Needed, 25 times a year: the gear on a 3000 rpm servo motor that bends a robot's wrist. The motor shaft is 14 mm across and 30 mm long from the mounting face, with a 5 mm key, but the wheel to be driven lies further in, with its teeth 34 to 46 mm from that face. The wheel has 38 teeth of module 1.5 and runs 45 mm from the motor's axis. Peak torque is about 1.4 Nm. A further 50:1 reduction follows the wheel, and the tool flange is 120 mm from the bend axis. The motor must come off on site with its gear on it. Gears run in grease.

The shaft stops 4 mm short of the wheel, so the pinion has to carry its teeth past the shaft's end. A long 26 mm hub starts 6 mm from the mounting face and grips the shaft over 24 mm; the teeth follow from 33 to 47 mm.

At 45 mm between centres it gets 2 × 45 / 1.5 − 38 = 22 teeth. They are 14 mm wide and overlap the wheel by 1 mm at each side. The load is light, 1.4 / 0.0165 = 85 N. Case-hardened and ground 16MnCr5 is there for wear at 3000 rpm.

Ordinary tooth play of 0.1 mm will do: through the 50:1 it is 0.1 / 28.5 / 50 × 120 = 0.008 mm at the flange. The bore has 0.04 mm of clearance, so the gear slides onto the shaft by hand. The key drives it, and an M4 set screw in the hub keeps it from creeping along.

The part in CadQuery (millimetres):

```python
"""Bend pinion, along z: the motor's mounting face lies at z = 160, and its shaft points toward -z."""

import math
import cadquery as cq

LEAD = 0.5  # lead-in chamfer of bores, spigots and shaft ends
SLIP = 0.04  # added to the bore, and to the keyway's width, so that the gear slides onto shaft and key


def sin(degrees):
    return math.sin(math.radians(degrees))


def cos(degrees):
    return math.cos(math.radians(degrees))


def tan(degrees):
    return math.tan(math.radians(degrees))


def polar(r, angle):
    return r * cos(angle), r * sin(angle)


KEY_DEPTH = 2.3  # in the hub
SET_SCREW, MOTOR_KEY = 4, 5
MODULE, TEETH, BACKLASH = 1.5, 22, 0.1
START, GEAR_END = 113, 127
SMALL_SHAFT_D = 14
MOTOR_SEAT = 160
HUB_D = 26


def flank(module, teeth, backlash):
    """An involute flank from root to tip: radius, and half the tooth's width in degrees."""
    r = module * teeth / 2
    base = r * cos(20)
    low = max(base, r - module)

    def half(at):
        press = math.acos(min(1, base / at))
        return math.degrees((math.pi * module - 2 * backlash) / (4 * r) + tan(20) - math.radians(20) - math.tan(press) + press)
    return [(r - 1.25 * module, half(low)), *[(at, half(at)) for at in (low, r, r + module)]]


def tooth_gaps(module, teeth, start, end, backlash):
    """Involute teeth of 20 degrees, one of them on +x."""
    points = flank(module, teeth, backlash / 2)
    step = 360 / teeth
    a, b = [[polar(r, s * (step / 2 - half)) for r, half in points] for s in (1, -1)]
    out = points[-1][0] + 1
    gap = (
        cq.Workplane("XY", origin=(0, 0, start))
        .moveTo(*b[0])
        .lineTo(*a[0])
        .lineTo(*a[1])
        .threePointArc(a[2], a[3])
        .lineTo(out, a[3][1])
        .lineTo(out, b[3][1])
        .lineTo(*b[3])
        .threePointArc(b[2], b[1])
        .close()
        .extrude(end - start)
        .val()
    )
    return (
        cq.Workplane("XY")
        .polarArray(0, step / 2, 360, teeth)
        .eachpoint(lambda place: gap.moved(place))
    )


end = MOTOR_SEAT - 6
tip_r = MODULE * (TEETH + 2) / 2
hub_r = HUB_D / 2
bore_r = (SMALL_SHAFT_D + SLIP) / 2

# blank, hub and bore
piece = (
    cq.Workplane("XZ")
    .polyline([
        (tip_r - LEAD, START),
        (tip_r, START + LEAD),
        (tip_r, GEAR_END - LEAD),
        (tip_r - LEAD, GEAR_END),
        (hub_r, GEAR_END),
        (hub_r, end - LEAD),
        (hub_r - LEAD, end),
        (bore_r + LEAD, end),
        (bore_r, end - LEAD),
        (bore_r, START + LEAD),
        (bore_r + LEAD, START),
    ])
    .close()
    .revolve(360, (0, 0, 0), (0, 1, 0))
)

piece = piece.cut(tooth_gaps(MODULE, TEETH, START, GEAR_END, BACKLASH))

# keyway
keyway_top = SMALL_SHAFT_D / 2 + KEY_DEPTH
keyway = (
    cq.Workplane("XY", origin=(keyway_top / 2, 0, START))
    .rect(keyway_top, MOTOR_KEY + SLIP)
    .extrude(end - START)
)
piece = piece.cut(keyway)

# set screw
set_screw_hole = (
    cq.Workplane("XZ", origin=(0, hub_r, end - 5.5))
    .circle(SET_SCREW / 2)
    .extrude(hub_r - bore_r + 0.5)
)
result = piece.cut(set_screw_hole)
```
